The moving end of a drag chain needs a support that travels with the carriage. Datum: the carriage's top face, at the beam's centre line.

The foot is held by two M4 screws from above, 14 mm apart along the beam, 16.5 mm forward of the centre line. The chain's end bracket is 52 mm wide and sits on a level face 117 mm up. Its middle is 37.5 mm behind the centre line, in line with the middle of the foot's screws. Two M3 screws come down through it, 25.5 and 49.5 mm behind the centre line.

A fixed tray, with the chain's lower run in it, begins 6.5 mm behind the centre line and fills the space from 4 to 41 mm up. The support must pass in front of it.

Chain and hoses push with up to 20 N along the travel and 10 N across it. 100 a year.

Foot and chain lie on opposite sides of the tray's front wall, so the shape is a Z: foot forward, upright in front of the tray, shelf to the rear. One strip of S355, 4 mm thick and 28 mm wide, gives that with two folds and no weld. It is laser-cut, folded on a 4 mm inside radius, tapped and powder-coated.

The upright's rear face stands 1 mm clear of the tray. The shelf runs back under the full 52 mm of the bracket.

The push along the travel meets the strip's 28 mm width. Across it the strip is weaker: 10 x 117 / (28 x 4² / 6) = 16 MPa, with about 0.25 mm of sway, which a chain does not notice.

The foot has two 4.5 mm holes. The M3 threads are cut straight in the shelf, where 4 mm gives eight turns, so no nuts are needed over the moving chain.

The model, in CadQuery:

```python
"""Chain mast. The origin lies on the carriage's top face, 1.5 mm behind the beam's centre line; y runs to the rear."""

import cadquery as cq


def grid(firsts, seconds):
    return [(a, b) for a in firsts for b in seconds]


def pair(middle, half):
    return (middle - half, middle + half)


CLEAR = {3: 3.4, 4: 4.5, 5: 5.5, 6: 6.6, 8: 9, 10: 11}
DECK_Z = 200
COLUMN_H = 330
BEAM_Z = DECK_Z + COLUMN_H
BEAM_T = 15
CHAIN_Y = 37.5
BLOCK_H = 24
SLED_T = 11
X_AT = -108
NECK_H = 18
ARM_T = 15
ARM_Z = BEAM_Z + BEAM_T + BLOCK_H + SLED_T + NECK_H
MAST_AT, MAST_W, MAST_T, MAST_SCREWS = (-25, 1.5), 28, 4, grid(pair(0, 7), [-18])
LINK_H = 35
LINK_W = 52
CHAIN_END = -100
CHAIN_TOP = 747.5
MAST_H = CHAIN_TOP - LINK_H / 2 - ARM_Z - ARM_T
CHAIN_SCREWS = grid([-33], pair(0, 12))

reach = CHAIN_Y - MAST_AT[1]
rear = reach + LINK_W / 2
chain_x = CHAIN_END - X_AT - MAST_AT[0]

# Bent sheet: inner bend radius MAST_T, outer 2 * MAST_T
part = (
    cq.Workplane("YZ")
    .moveTo(-26, 0)
    .lineTo(-MAST_T, 0)
    .tangentArcPoint((MAST_T, 2 * MAST_T), relative=False)
    .lineTo(MAST_T, MAST_H - 2 * MAST_T)
    .tangentArcPoint((2 * MAST_T, MAST_H - MAST_T), relative=False)
    .lineTo(rear, MAST_H - MAST_T)
    .lineTo(rear, MAST_H)
    .lineTo(2 * MAST_T, MAST_H)
    .tangentArcPoint((0, MAST_H - 2 * MAST_T), relative=False)
    .lineTo(0, 2 * MAST_T)
    .tangentArcPoint((-MAST_T, MAST_T), relative=False)
    .lineTo(-26, MAST_T)
    .close()
    .extrude(MAST_W / 2, both=True)
)

# Clearance holes in the foot
part = part.cut(
    cq.Workplane("XY").pushPoints(MAST_SCREWS).circle(CLEAR[4] / 2).extrude(MAST_T)
)

# M3 threads for the chain's end, at their major diameter
part = part.cut(
    cq.Workplane("XY", origin=(0, 0, MAST_H))
    .pushPoints([(chain_x + x, reach + y) for x, y in CHAIN_SCREWS])
    .circle(3 / 2)
    .extrude(-MAST_T)
)

result = part
```
